A plug-in module of 5.2 kg rides on this plate. x runs from its middle, y back from the module's face. Its edges slide in chassis guides, 365 mm across, up to 2 thick. A glass-epoxy board, 2.4 thick, reaches back to y=404 on 28 M3 clinch standoffs (4.2 holes) at (-80,88) (12,149) (-175,35.5) (-86.4,27) (12,30) (-81,226) (-175,247) (12,247) (24,60) (24,158) (24,360) (98,289) (170,37) (170,146) (170,375) (137,27) (24,265) (170,265) (-175,376) (23,373) (-19,27) (-66,66) (74,98) (-95,318) (-9,318) (-90,382) (8,395) (98,382). Rivets of 3 mm hold the face at y=9, x=-136 -111 -86 -66.4 -47.8 -27 7 41 62 85 106 136; 5 mm lever rivets sit at (±170,7.5) (±158.1,21.7). The module below ends 1.2 mm under the plate's middle and presses earth contacts on it. Nothing may hang down. Indoors; 20,000 yearly.

Sag decides the material. With 5.2 kg over a span of 365 mm, and the board bending alongside but not tied to the plate, 1.52 mm steel sags 0.9 mm. That stays inside the 1.2 mm below. Aluminium of the same thickness would sag more than that.

I take galvanised DX51D. The zinc gives the earth contacts a conductive face, and a flat part can be pierced and blanked straight from coil at this volume.

The plate runs from y = 0.5 to 402. Its rear corners taper by 3 mm a side over the last 8 mm, since they enter the guides first. The 28 standoff holes are plain, 4.2 mm.

Every rivet hole is 0.1 mm over its rivet and has a 90° countersink 0.7 mm deep in the underside. The tails spread into it and finish flush, so nothing catches on the module below. That leaves 0.82 mm of straight hole to take the side load.

CAD program (FreeCAD, mm):

```python
"""Tray."""

from math import cos, radians, sin

import FreeCAD as App
import Part
from FreeCAD import Vector

FILM = 0.5
TRAY_T, TRAY_HALF, TRAY_REAR = 1.52, 182.5, 402  # the edges run in the chassis guides
RIVET_Y = 9
RIVET_X = (-136, -111, -86, -66.4, -47.8, -27, 7, 41, 62, 85, 106, 136)
RIVET_D = 3
SINK_DEEP = 0.7
CLINCH_HOLE = 4.2
COVER_FRONT_SCREWS, COVER_REAR_SCREWS = [(-175, 247), (12, 247)], [(-175, 376), (23, 373)]
ROUTING_SCREWS = [(-80, 88), (12, 149), (-175, 35.5), (-86.4, 27), (12, 30)]
FORWARDING_SCREWS = [(24, 60), (24, 158), (24, 360), (98, 289), (170, 37), (170, 146), (170, 375), (137, 27)]
ROUTING_POSTS, FORWARDING_POSTS = [(-81, 226)], [(24, 265), (170, 265)]
BASE_SCREWS = [(-19, 27), (-66, 66), (74, 98), (-95, 318), (-9, 318), (-90, 382), (8, 395), (98, 382)]
ROUTING_HOLES = ROUTING_SCREWS + ROUTING_POSTS + COVER_FRONT_SCREWS
FORWARDING_HOLES = FORWARDING_SCREWS + FORWARDING_POSTS
BASE_HOLES = ROUTING_HOLES + FORWARDING_HOLES + COVER_REAR_SCREWS + BASE_SCREWS
PIVOT_X = 170
PIVOT_Y = 7.5
TAIL_D = 5
STOP_R = 18.5
STOP_ANGLE = 50


def mirrored(half):
    return half + [(-x, y) for x, y in reversed(half)]


PIVOTS = [(-PIVOT_X, PIVOT_Y), (PIVOT_X, PIVOT_Y)]
STOPS = mirrored([(STOP_R * cos(radians(STOP_ANGLE)) - PIVOT_X, PIVOT_Y + STOP_R * sin(radians(STOP_ANGLE)))])
FACE_RIVETS = [(x, RIVET_Y) for x in RIVET_X]
TRAY_SINKS = [(x, y, RIVET_D + 0.1) for x, y in FACE_RIVETS] + [(x, y, TAIL_D + 0.1) for x, y in PIVOTS + STOPS]

outline = mirrored([(TRAY_HALF, FILM), (TRAY_HALF, TRAY_REAR - 8), (TRAY_HALF - 3, TRAY_REAR)])
wire = Part.makePolygon([Vector(x, y, 0) for x, y in outline + outline[:1]])
tray = Part.Face(wire).extrude(Vector(0, 0, TRAY_T))
tray = tray.makeFillet(1.5, [e for e in tray.Edges if e.BoundBox.ZLength > TRAY_T / 2])

holes = [Part.makeCylinder(CLINCH_HOLE / 2, TRAY_T + 2, Vector(x, y, -1)) for x, y in BASE_HOLES]
for x, y, d in TRAY_SINKS:
    holes.append(Part.makeCylinder(d / 2, TRAY_T + 2, Vector(x, y, -1)))
tray = tray.cut(holes)

sinks = [Part.makeCone(d / 2 + SINK_DEEP, d / 2, SINK_DEEP, Vector(x, y, 0)) for x, y, d in TRAY_SINKS]
tray = tray.cut(sinks)

result = tray
Part.show(result)
```
